The upright of a mobile robot's mast. It carries an operator panel and a crossbar with lasers, and all their leads run inside it. Coordinates: y rearward from the drive axle, z from the ground, mm; the part lies in the plane x = 0.

- Foot plate: top face at z 391, from y 197 to 329, 100 wide, welded on.
- Top: upright axis at y 402; a plug's rim rests on the end at z 1113.
- Crossbar: two 60 mm tubes, one to each side, axis at z 621, welded on. A 4 mm lead with a 9 mm plug goes out into each.
- A similar lead leaves to the rear at z 590.
- One 8 mm cable and two of 3 mm go on to the top.
- A cart's body reaches back to y 325 everywhere above z 470. Stay behind it.
- A person may shove the panel, at z 1230, with 300 N from any side.
- 300 a year, indoors.

The foot has to stand ahead of y 329 and the upright behind the cart, so the tube must lean back and then rise. One bent tube does it without a welded knee. It leaves the foot at 60 degrees from the vertical and turns upright on a radius of 120, twice its diameter. It is aluminium 6061, bent in the soft T4 temper over a mandrel, so that the wall doesn't buckle, and then aged to T6.

At 60 × 3 it matches the crossbar. A sideways shove gives 300 × 609 mm = 183 N m at z 621. There a 20 mm hole on each side lets the leads out and cuts the section modulus from 7.3 to about 4 cm³. The stress is 45 MPa, against roughly 100 for this alloy near a weld.

The rear lead has a 14 mm hole at z 590. A 6.6 mm cross hole near the foot bolts the tube down while its mitre is milled. The mitred end is 120 mm long and fits on the plate.

CAD program (CadQuery, mm):

```python
"""Mast tube."""

import math
import cadquery as cq

DECK_Z = 383
CLEAR = {2: 2.4, 3: 3.4, 4: 4.5, 5: 5.5, 6: 6.6}  # clearance holes by thread
LASER_CABLE = 14
TUBE_D, TUBE_T, MAST_Y, BAR_Z, MAST_TOP = 60, 3, 402, 621, 1121
MAST_BEND_Z, MAST_R, MAST_ANGLE = 538, 120, 60
FOOT_T = 8
BEND_END = (MAST_Y - MAST_R * (1 - math.cos(math.radians(MAST_ANGLE))), MAST_BEND_Z - MAST_R * math.sin(math.radians(MAST_ANGLE)))
MAST_LEG = (BEND_END[1] - DECK_Z - FOOT_T) / math.cos(math.radians(MAST_ANGLE))
MAST_FOOT_Y = BEND_END[0] - MAST_LEG * math.sin(math.radians(MAST_ANGLE))
FIXTURE_HOLE = (MAST_FOOT_Y + 20 * math.tan(math.radians(MAST_ANGLE)), DECK_Z + FOOT_T + 20)  # the tube is bolted down here while its mitre is cut
CROSS_HOLE = 20
PLUG_RIM = 8
REAR_CABLE_Z = 590


def make_mast_tube():
    way = (-math.sin(math.radians(MAST_ANGLE)), -math.cos(math.radians(MAST_ANGLE)))
    leg = MAST_LEG + TUBE_D
    half = math.radians(MAST_ANGLE / 2)
    bend_mid = (MAST_Y - MAST_R * (1 - math.cos(half)), MAST_BEND_Z - MAST_R * math.sin(half))
    path = (
        cq.Workplane("YZ")
        .moveTo(MAST_Y, MAST_TOP - PLUG_RIM)
        .lineTo(MAST_Y, MAST_BEND_Z)
        .threePointArc(bend_mid, BEND_END)
        .line(way[0] * leg, way[1] * leg)
        .wire()
    )
    tube = (
        cq.Workplane("XY", origin=(0, MAST_Y, MAST_TOP - PLUG_RIM))
        .circle(TUBE_D / 2)
        .circle(TUBE_D / 2 - TUBE_T)
        .sweep(path)
    )
    below_foot = (
        cq.Workplane("XY", origin=(0, MAST_FOOT_Y, DECK_Z + FOOT_T))
        .rect(4 * TUBE_D, 4 * TUBE_D)
        .extrude(-2 * TUBE_D)
    )
    cross_hole = cq.Workplane("YZ").moveTo(MAST_Y, BAR_Z).circle(CROSS_HOLE / 2).extrude(TUBE_D, both=True)
    cable_hole = (
        cq.Workplane("XZ", origin=(0, MAST_Y, 0))
        .moveTo(0, REAR_CABLE_Z)
        .circle(LASER_CABLE / 2)
        .extrude(-TUBE_D)
    )
    fixture_hole = cq.Workplane("YZ").moveTo(*FIXTURE_HOLE).circle(CLEAR[6] / 2).extrude(TUBE_D, both=True)
    return tube.cut(below_foot).cut(cross_hole).cut(cable_hole).cut(fixture_hole)


result = make_mast_tube()
```
